The tilt of a saw's motor head is locked by a round nut, 40 mm in diameter, on an M16 thread. We need the bar through this nut by which the operator turns it with a wet glove.

The nut must be tightened with 8.5 N m by a hand push of 100 N, and may stop at any angle. A rough hand will push 300 N at the bar's very end, and the bar must not bend. It must never come loose from the nut.

The thread's axis is the datum. With the head down, the saw's table lies 174 mm below it, and the bar must then stay at least 70 mm above the table as it turns. The nut is steel, and its cross hole will be drilled to suit you. Yearly quantity: 1,000.

A hand push of 100 N needs 85 mm of lever for 8.5 N m. The bar is 190 mm long and sits in the middle of the nut, so each end reaches 95 mm. Two equal arms mean that one is within reach wherever the nut stops. Pointing straight down, an end stays 79 mm above the table.

The 300 N push acts 75 mm outside the nut and gives 22.5 N m. A 12 mm bar sees 133 MPa, well under the 235 MPa of S235. An 8 mm bar would see about 450 MPa and bend.

S235 is chosen because the bar is welded into the nut, and the two are then zinc plated together. The ends have a 1 mm chamfer for the hand. A groove 3 mm wide and 1 mm deep runs round each end, outside the highly stressed length.

The model, in CadQuery:

```python
"""Tommy bar."""

import cadquery as cq

TOMMY_D = 12
TOMMY_L = 190

bar = (
    cq.Workplane("XY")
    .circle(TOMMY_D / 2)
    .extrude(TOMMY_L / 2, both=True)
    .faces("<Z or >Z")
    .edges()
    .chamfer(1)
)

# ring groove near each end
groove = (
    cq.Workplane("XY")
    .workplane(offset=TOMMY_L / 2 - 11)
    .circle(TOMMY_D)
    .circle(TOMMY_D / 2 - 1)
    .extrude(3)
)

result = bar.cut(groove).cut(groove.mirror("XY"))
```
